A pressure relief valve closes when a hardened poppet is pressed onto a seat. Please design the seat as a separate piece.

It goes into the nose of the valve's body, which is free-cutting steel: a bore of 10, 10 deep, ending at a shoulder where a 9 mm bore begins. The poppet comes from the shoulder's side. Its cone stands at 60° to the axis and runs from 3 to 7 mm diameter. The spring presses with 462 N as set, and with 49 to 535 N over its range. The valve should open at about 163 bar as set. Oil arrives from the nose at up to 205 bar, and the full flow is 21 L/min. The seat must not creep out when the oil pressure is gone and only the spring acts. 300 a year.

The bore follows from the spring: 462 N at 163 bar needs 28.3 mm², which is 6.0 mm. That falls well inside the poppet's cone, so the cone closes on the bore's edge.

That edge takes up to 28 N per millimetre of its length and fast oil besides, which the body's soft steel wouldn't stand for long. So the seat is 100Cr6: turned, hardened, then ground outside, inside and on the end face, which leaves the sealing edge sharp and true.

It is 10 long, to fill its bore, and 10.03 across, for a press fit. Oil pressure pushes it against the shoulder. With the pressure gone, the spring pushes it the other way with up to 535 N; at a contact pressure of only 50 N/mm² and a friction of 0.1, the 314 mm² of fit hold 1.6 kN. A 0.2 chamfer leads it in.

The part in FreeCAD (millimetres):

```python
"""Relief seat."""

import FreeCAD as App
import Part
from FreeCAD import Vector

SEAT_D, SEAT_BORE, SEAT_L, SEAT_PRESS, SEAT_CHAMFER = 10, 6, 10, 0.03, 0.2


def rod(d, z0, z1):
    return Part.makeCylinder(d / 2, abs(z1 - z0), Vector(0, 0, min(z0, z1)))


def circles_at(part, z):
    """The round edges at a height."""
    return [e for e in part.Edges if isinstance(e.Curve, Part.Circle) and abs(e.Curve.Center.z - z) < 1e-3]


p = rod(SEAT_D + SEAT_PRESS, -SEAT_L, 0)
p = p.makeChamfer(SEAT_CHAMFER, circles_at(p, 0))
p = p.cut(rod(SEAT_BORE, -SEAT_L, 0))

result = p
Part.show(result)
```
